In a film-stretching head, this gear drives a small steel pinion when the operator selects the high ratio. The pinion has 17 teeth of module 2.5, 20° pressure angle, 16 wide, and slides into mesh along its axis by hand. The shafts are 107.5 apart.

The gear sits on an aluminium hub with a spigot 35.94 across and 16 long. Four shoulder screws, 8 across and 16 long under the head, stand on a 64 mm circle and pass on the torque.

The pinion takes 7.3 N·m in steady running, at about 280 rpm. A sheet cover allows a radius of 95. There is no oil, because it would soil the film, and people stand near, so it should run quietly. Expect the gear to warm by 20 °C. 300 a year.

Centres of 107.5 at module 2.5 mean 86 teeth in all, so this gear has 69. It measures 177.5 across the tips, inside the cover's 95 mm radius. Acetal runs dry and quietly on steel, and 300 a year suits hobbing from turned blanks better than a mould.

The torque here is 7.3 × 69 / 17 = 30 N·m, or 344 N at the teeth. Over 16 mm that bends them with about 20 MPa. A keyway in plastic would wear, so the four screws drive through 8.1 mm holes. Each bears 30 / (4 × 0.032) = 234 N on 8 × 16 mm, under 2 MPa. The 36 mm bore centres on the spigot.

The tooth gaps are cut 0.25 wider. Warming by 20 °C adds 0.19 mm of radius and uses 0.14 of that play.

The model, in build123d:

```python
"""Upper wheel."""

import math
from build123d import *

MODULE = 2.5
GEAR_W = 16
BACKLASH = 0.25
MOTOR_TEETH, WHEEL_TEETH, PINION_TEETH = 24, (66, 69), (20, 17)  # 230 % and 300 % of stretch
HUB_SPIGOT = 36
HUB_PCD = 64
SLEEVE_L = 55
SLEEVE_D = 27.95
TRACK_ROOT = 1
UP = (0, 0, 1)
DOWN = (0, 0, -1)
LEFT = (1, 0, 0)
AFT = (0, 1, 0)
SIDES = (1, -1)
CONE = None  # in a turned outline: a lead-in from one diameter to the next


def polar(r, angle, centre=(0, 0)):
    return centre[0] + r * math.cos(math.radians(angle)), centre[1] + r * math.sin(math.radians(angle))


def circle_of(count, d, start=0, centre=(0, 0)):
    return [polar(d / 2, start + 360 * k / count, centre) for k in range(count)]


def at(point, z=UP, x=None):
    """A place whose own z axis points along z."""
    return Location(Plane(origin=point, x_dir=x or (AFT if abs(z[0]) > 0.99 else LEFT), z_dir=z))


def outline(points, plane=Plane.XY):
    """A closed outline; a third number rounds that corner."""
    with BuildSketch(plane) as sketch:
        Polygon(*[p[:2] for p in points], align=None)
        for x, y, radius in (p for p in points if len(p) == 3):
            fillet(sketch.vertices().sort_by_distance((x, y, 0))[0], radius)
    return sketch.sketch


def rounded(w, h, r=0, plane=Plane.XY, centre=(0, 0), wall=0):
    """A rectangle with round corners; with a wall, the section of a box tube."""
    with BuildSketch(plane) as sketch:
        with Locations(centre):
            RectangleRounded(w, h, r) if r else Rectangle(w, h)
            if wall:
                RectangleRounded(w - 2 * wall, h - 2 * wall, r - wall, mode=Mode.SUBTRACT)
    return sketch.sketch


def turned(outside, inside=None, edge=0.5, z=0):
    """Half the section of a turned piece from its (diameter, length) steps, upward from z. Outer corners are chamfered."""
    def side(steps):
        points, height = [], z
        for d, length in steps:
            points += [] if d is CONE else [Vector(d / 2, height), Vector(d / 2, height + length)]
            height += length
        return points
    bore = inside if isinstance(inside, list) else [(inside or 0, sum(length for _, length in outside))]
    corners, points = side(outside) + side(bore)[::-1], []
    for a, p, b in zip(corners[-1:] + corners, corners, corners[1:] + corners[:1]):
        broken = edge and p.X and (p - a).cross(b - p).Z > 0 and min((p - a).length, (b - p).length) > 2.2 * edge
        points += [p + (q - p).normalized() * edge for q in (a, b)] if broken else [p]
    return outline([(p.X, p.Y) for p in points], Plane.XZ)


def holes(d, points, plane=Plane.XY, depth=3000):
    """Drills the piece that is being built, square to the plane and as deep to either side of it."""
    with Locations(*[plane.location * Pos(*p) for p in points]):
        Cylinder(d / 2, 2 * depth, mode=Mode.SUBTRACT)


def window(sketch, depth=3000):
    extrude(sketch, depth, both=True, mode=Mode.SUBTRACT)


KEYS = {16: (5, 5, 3), 20: (6, 6, 3.5), 25: (8, 7, 4)}  # DIN 6885: width, height, depth in the shaft


def keyway_top(d):
    return d / 2 + KEYS[d][1] - KEYS[d][2] + 0.3


def keyway(d):
    """Broaches a DIN 6885 keyway into the +x side of a bore."""
    window(rounded(keyway_top(d), KEYS[d][0], centre=(keyway_top(d) / 2, 0)))


HUB_SCREWS = circle_of(4, HUB_PCD, 45)


def cut_teeth(count, z):
    """Cuts involute tooth gaps, 20 degrees; a tooth points along +x."""
    pitch = MODULE * count / 2
    base, root, tip = pitch * math.cos(math.radians(20)), pitch - 1.25 * MODULE, pitch + 1.25 * MODULE

    def flank(r):
        a = math.acos(min(base / r, 1))
        return polar(r, math.degrees((math.pi * MODULE / 2 + BACKLASH) / (2 * pitch) + math.tan(a) - a - math.tan(math.radians(20)) + math.radians(20)))
    start = max(base, root)
    side = [flank(start + (tip - start) * k / 2) for k in range(3)]
    foot = [flank(root)] if root < base else []
    with BuildSketch() as gap:
        with BuildLine():
            for s in SIDES:
                ThreePointArc(*[(x, s * y) for x, y in side])
            Polyline(side[0], *foot, *[(x, -y) for x, y in (*foot, side[0])])
            Line(side[2], (side[2][0], -side[2][1]))
        make_face()
    with BuildSketch(Plane.XY.offset(z)) as gaps:
        with PolarLocations(0, count, 180 / count):
            add(gap.sketch)
    extrude(gaps.sketch, GEAR_W, UP, mode=Mode.SUBTRACT)


def tips(count):
    return MODULE * (count + 2), GEAR_W


def gear_blank(count):
    outside, bore = {
        WHEEL_TEETH[0]: ([tips(count)], HUB_SPIGOT),
        WHEEL_TEETH[1]: ([tips(count)], HUB_SPIGOT),
        PINION_TEETH[0]: ([tips(count)], 28),
        PINION_TEETH[1]: ([(SLEEVE_D, GEAR_W), (34, 3), tips(count), (34, 4), (SLEEVE_D, SLEEVE_L - 2 * GEAR_W - 7)], 16),
        MOTOR_TEETH: ([tips(count)], 16)}[count]
    with BuildPart() as part:
        revolve(turned(outside, bore))
        if count == PINION_TEETH[1]:  # the bore's mouth clears the radius at the shaft's shoulder
            with Locations(at((0, 0, 0), DOWN)):
                CounterSinkHole(bore / 2, bore / 2 + TRACK_ROOT + 0.1, counter_sink_angle=90)
    return part.part


def gear(count, bore=0, z=0):
    with BuildPart() as part:
        add(gear_blank(count))
        cut_teeth(count, z)
        if bore:
            keyway(bore)
    return part.part


count = WHEEL_TEETH[1]

with BuildPart() as part:
    add(gear(count))
    holes(8.1, HUB_SCREWS)

result = part.part
```
